- What it does: carries a drone's tilting camera and its servo, and hangs from four rubber dampers. The suspended total is 13 g.
- Datum: tilt axis at mid-width; x left, y aft, z up.
- Camera: 20 mm wide, top at z = 9.3, turns from level to straight down on 5.95 mm journals at both sides; the right one has an 8 mm flange from x = -11.7 outward.
- Tilt wheel, left: 17 mm across, from x = 11.7 to 13.9. The servo's pinion, 15 mm across, turns at y = 13.9, z = 5.6.
- Servo case: x -5 to 11, y 9.8 to 26, z 1.5 to 9.8; inserted from the left.
- Side covers close both gear spaces at x = ±14.5, with 1.4 mm screws at (y, z) = (0, 11.4) and (25, -1.2). At z = 0 each has a key, 3.3 mm high, that enters the cheek's front rim by 0.95 mm.
- Dampers: x = ±19.3, y = -2.5 and 9.5; neck 5.4 mm, groove 1.2 mm wide, upper face at z = 14.6.
- The camera's 1 mm lead leaves through the right journal and arrives with its plugs on.
- 100,000 a year.

One moulding holds both journals and the servo, so the gears' 15 mm centre distance depends on one tool. ABS is light and stiff enough for 13 g.

Two cheeks with floors 1.0 to 1.3 mm thick stand 0.17 mm from the camera at its top and 0.37 mm at its underside, as their inner faces lean for the mould. A bridge over the camera and a bed under the servo join them. A low boss on each floor keeps wheel and flange off it, so the teeth don't rub. The servo slides in through the left cheek against a small upright at its far end.

Four ears, 1.2 mm thick, fit the dampers' grooves. Their holes are ringed by 1.1 mm of plastic.

The lead's plug passes out through a 4 mm hole behind the right journal. The lead then slides along a 1.2 mm slit to the axis. The plug goes back in through the hole, as the cover shuts the space outside. The mould opens vertically, and one slide on each side forms a cheek.

CAD program (CadQuery, mm):

```python
"""Yoke."""

import math
import cadquery as cq

WALL = 1.0
FRAME_WALL = 1.2  # rims of the cheeks, and the ears in the dampers' grooves
DRAFT = 1.0
FINE_DRAFT = 0.6
SHUT_OFF = 3.2  # lean of an edge beside which the two halves of a mould shut on each other
CORNER_R = 0.5  # inside corners between walls, and at the roots of ribs and bosses
SMALL = dict(d=1.4, pilot=1.1, clear=1.6, boss=3.2, head=2.7, high=1.15)  # thread-forming screw 1.4
TILT = (0, -62.0, 22.4)
CAMERA_R = 9.3
CHEEK_R = 10.0
CHEEK_X = (10.15, 14.5)
YOKE = (-5.7, 27.3, -3.4, 14.6)  # front, rear, underside of its tail, top
YOKE_ARCH = (8.4, 1.2)  # over the camera: half width, height
YOKE_STEP, CHEEK_FLOOR = 9.4, 11.4  # y of the step ahead of the servo's bed; x of the floor behind the gears
LEAD_HOLE, LEAD_SLIT = (17, 6), 1.2  # the camera's lead is laid in sideways, with both its plugs on
AXLE_D = 6.0
MODULE, WHEEL_TEETH, PINION_TEETH, SERVO_WAY, GEAR_X = 0.5, 32, 28, 22, (11.7, 13.9)
SERVO = (16.2, 8.3, 16.0)  # case: long, thick, along its shaft
CHEEK_SCREWS = [(0.0, 11.4), (25.0, -1.2)]
DAMPERS = [(19.3, -64.5), (19.3, -52.5)]
DAMPER = dict(wall=0.5, neck=2.7, lip=3.3, ball=3.8)  # radii


def polar(r, angle, at=(0, 0)):
    return (at[0] + r * math.cos(math.radians(angle)), at[1] + r * math.sin(math.radians(angle)))


def tan(angle):
    return math.tan(math.radians(angle))


def peg(at, root, tip, d, lean=FINE_DRAFT):
    """A round boss or cored hole along x, d across at its tip and wider toward its root."""
    high = abs(tip - root)
    return cq.Solid.makeCone(d / 2 + high * tan(lean), d / 2, high, cq.Vector(root, *at), cq.Vector(tip - root, 0, 0))


def across(points, x0=-60, x1=60):
    """A side view (y, z) drawn from x0 to x1."""
    return cq.Workplane("YZ", origin=(x0, 0, 0)).polyline(points).close().extrude(x1 - x0)


def along(points, y0, y1):
    """A front view (x, z) drawn from y0 to y1."""
    return cq.Workplane("XZ", origin=(0, y0, 0)).polyline(points).close().extrude(y0 - y1)


SERVO_AT = polar(MODULE * (WHEEL_TEETH + PINION_TEETH) / 2, SERVO_WAY)
SERVO_TOP = CHEEK_X[0] + WALL - 0.1  # x of its case's face


def cheek_body(root, tip, inset=0.0, top=YOKE[3]):
    """The cheek's outline at x = root, drawn to x = tip, narrowing by its draft."""
    front, rear, low, _ = YOKE
    r = CHEEK_R - inset
    points = [(front + inset, low + inset), (rear - inset, low + inset), (rear - inset - 0.2, top - inset), (front + inset + 0.1, top - inset)]
    plate = cq.Sketch().polygon([*points, points[0]]).vertices().fillet(1.5 - inset)
    disc = (
        cq.Workplane("XY")
        .polyline([(root, 0), (root, r), (tip, r - abs(tip - root) * tan(DRAFT)), (tip, 0)])
        .close()
        .revolve(360, (0, 0, 0), (1, 0, 0))
    )
    return cq.Workplane("YZ", origin=(root, 0, 0)).placeSketch(plate).extrude(tip - root, taper=DRAFT).union(disc)


def between_cheeks():
    """Drafted downward beside the camera, and both ways from the servo's bed; a leaning step lies between the two."""
    x, top, bed = CHEEK_X[0], YOKE[3] + 1, SERVO_AT[1] - SERVO[1] / 2 - 0.5
    sides = [(x + 0.6, -45), (x - 0.05, top)], [(x + 0.45, -45), (x - 0.08, bed), (x + 0.1, top)]
    step = [(YOKE_STEP - (z - bed) * tan(SHUT_OFF), z) for z in (-46, top + 1)]
    return [
        along([*side, *[(-a, b) for a, b in side[::-1]]], -45, 65).intersect(across([*step, (end, top + 1), (end, -46)]))
        for side, end in zip(sides, (-46, 66))
    ]


front, rear, low, top = YOKE
x0, x1 = CHEEK_X
bed = SERVO_AT[1] - SERVO[1] / 2 - 0.05

# cheek
room = cheek_body(x1, CHEEK_FLOOR, FRAME_WALL).faces("<X").edges().fillet(CORNER_R)
room = room.cut(peg((0, 0), x0, GEAR_X[0] - 0.1, AXLE_D + 2, 45))  # the tilt wheel and the right journal's flange run on it
for p in CHEEK_SCREWS:
    room = room.cut(peg(p, x0, x1, SMALL["boss"]))

cheek = cheek_body(x0 - 0.1, x1)
for space in between_cheeks():
    cheek = cheek.cut(space)
cheek = cheek.cut(room)
clip_window = across([(-CHEEK_R - 1, -1.8), (-CHEEK_R + 2, -1.8), (-CHEEK_R + 2, 1.8), (-CHEEK_R - 1, 1.8)], CHEEK_FLOOR, x1 + 1)
cheek = cheek.cut(clip_window)
for p, d in [((0, 0), AXLE_D + 0.1), *((p, SMALL["pilot"]) for p in CHEEK_SCREWS)]:
    cheek = cheek.cut(peg(p, x1 + 1, x0 - 1, d, 0.1))

damper_ears = [(x, y - TILT[1]) for x, y in DAMPERS]
for x, y in damper_ears:
    ear = (
        cq.Workplane("XY", origin=(x, y, top - FRAME_WALL))
        .circle(DAMPER["ball"])
        .extrude(FRAME_WALL)
        .union(
            cq.Workplane("XY", origin=((x1 - 0.5 + x) / 2, y, top - FRAME_WALL))
            .rect(x - x1 + 0.5, 5.6)
            .extrude(FRAME_WALL)
        )
        .cut(cq.Workplane("XY", origin=(x, y, top - FRAME_WALL)).circle(DAMPER["neck"]).extrude(FRAME_WALL))
    )
    cheek = cheek.union(ear)

yoke = cheek.union(cheek.mirror("YZ"))

# bridge
yoke = yoke.union(
    across([(front + 0.1, CAMERA_R + 0.2), (front + 1.2, CAMERA_R + 0.2), (front + 1.3, top - FRAME_WALL), (8, top - FRAME_WALL), (8, top - 0.1), (front + 0.2, top - 0.1)], -x0 - 0.3, x0 + 0.3)
)
(half, high), z = YOKE_ARCH, CAMERA_R + 0.2
yoke_arch = (
    cq.Workplane("XZ", origin=(0, front - 1, 0))
    .moveTo(-half, z)
    .threePointArc((0, z + high), (half, z))
    .lineTo(half, z - 1)
    .lineTo(-half, z - 1)
    .close()
    .extrude(-3)
)
yoke = yoke.cut(yoke_arch)

# the servo's bed
yoke = yoke.union(
    across([(10, bed - 1.1), (rear - 1.2, bed - 1.1), (rear - 1.1, low + 0.1), (rear, low + 0.1), (rear - 0.2, top - 2), (rear - 1.2, top - 2), (rear - 1.3, bed), (10, bed)], -x0 - 0.3, x0 + 0.3)
)
servo_y0 = SERVO_AT[0] - SERVO[1] / 2 - 0.05
servo_y1 = SERVO_AT[0] - SERVO[1] / 2 + SERVO[0] + 0.05
servo_z1 = SERVO_AT[1] + SERVO[1] / 2 + 0.05
yoke = yoke.cut(across([(servo_y0, bed), (servo_y1, bed), (servo_y1, servo_z1), (servo_y0, servo_z1)], x0 - 0.5, x1))


def under_bridge(p):
    return CAMERA_R + 1 < p.z < top - 1 and front + 1 < p.y < 7


def at_bed(p):
    return YOKE_STEP + 2 < p.y < rear - 0.8 and low + 1 < p.z < (top - 3 if p.x < x0 - 1 else bed - 1)


# inside corners, all of them straight
yoke = (
    yoke.edges("%LINE")
    .filter(lambda e: abs(e.Center().x) < x0 + 0.2 and (under_bridge(e.Center()) or at_bed(e.Center())))
    .fillet(CORNER_R)
)

# stop behind the servo
yoke = yoke.union(
    cq.Workplane("XY", origin=(SERVO_TOP - SERVO[2] - 0.55, 14.75, bed - 0.5)).rect(1.1, 8.5).extrude(4.5, taper=DRAFT)
)

# camera lead
yoke = yoke.cut(peg(LEAD_HOLE, -x1, -x0 + 1, 4.0, 0.1))
reach = math.hypot(*LEAD_HOLE)
slit = (
    cq.Workplane("YZ", origin=(-x1, 0, 0))
    .transformed(rotate=(0, 0, math.degrees(math.atan2(LEAD_HOLE[1], LEAD_HOLE[0]))))
    .center(reach / 2, 0)
    .rect(reach, LEAD_SLIT)
    .extrude(x1 - x0 + 0.5)
)
yoke = yoke.cut(slit)

result = yoke
```
